To tension a mower's track, its front idler moves on a slide inside a fixed square housing with a 42 mm bore. From the housing's open mouth, the bore runs 210 mm back to a closed end, through which a bolt pushes on a 6 mm cap at the slide's rear. The idler's fork joins the slide's front face, which is 50 mm ahead of the mouth when the track is taut and may come back to the mouth when the track is changed. In the taut position the idler's axis is 163 mm ahead of the mouth and 27 mm above the bore's centre, and carries 2.7 kN rearward and 1 kN downward. Mud gets in. We need 600 a year.

A square slide can turn only about 4° either way in its housing before its corners bear, so the idler stays close to upright without a key. I take 40 × 40 × 3 tube in S235, which leaves 1 mm on each side for paint, mud and the tube's own tolerance.

Length comes from the two ends of travel. With the front face back at the mouth, slide and cap must fit into 210 mm. The tube is 203 mm, and with the 6 mm cap 1 mm is left. In the taut position 153 mm of tube is still inside, which keeps the idler from tilting much.

At the mouth the two loads partly cancel: 1 kN × 163 mm − 2.7 kN × 27 mm = 90 N·m. Over 4,760 mm³ that is 19 MPa. The 2.7 kN thrust adds 6 MPa over the tube's 426 mm², which makes 25 MPa, about a tenth of S235's yield strength. Two square saw cuts finish the piece.

The part in CadQuery (millimetres):

```python
"""Slider. It is drawn from its rear end, x = 0, forward along +X. FORK_BACK and SLIDER_REAR are stations along the mower in the taut position; the housing's mouth lies at 435 on the same scale."""

import cadquery as cq

FORK_BACK = 485
SLIDER = 40
SLIDER_WALL = 3
SLIDER_R = 5
SLIDER_REAR = 282


def sawn_tube(w, h, wall, r, length):
    """Square tube along X from 0 to length."""
    bore = (
        cq.Workplane("YZ")
        .rect(w - 2 * wall, h - 2 * wall)
        .extrude(length)
        .edges("|X")
        .fillet(max(r - wall, 0.5))
    )
    return cq.Workplane("YZ").rect(w, h).extrude(length).edges("|X").fillet(r).cut(bore)


def make_slider():
    return sawn_tube(SLIDER, SLIDER, SLIDER_WALL, SLIDER_R, FORK_BACK - SLIDER_REAR)


result = make_slider()
```
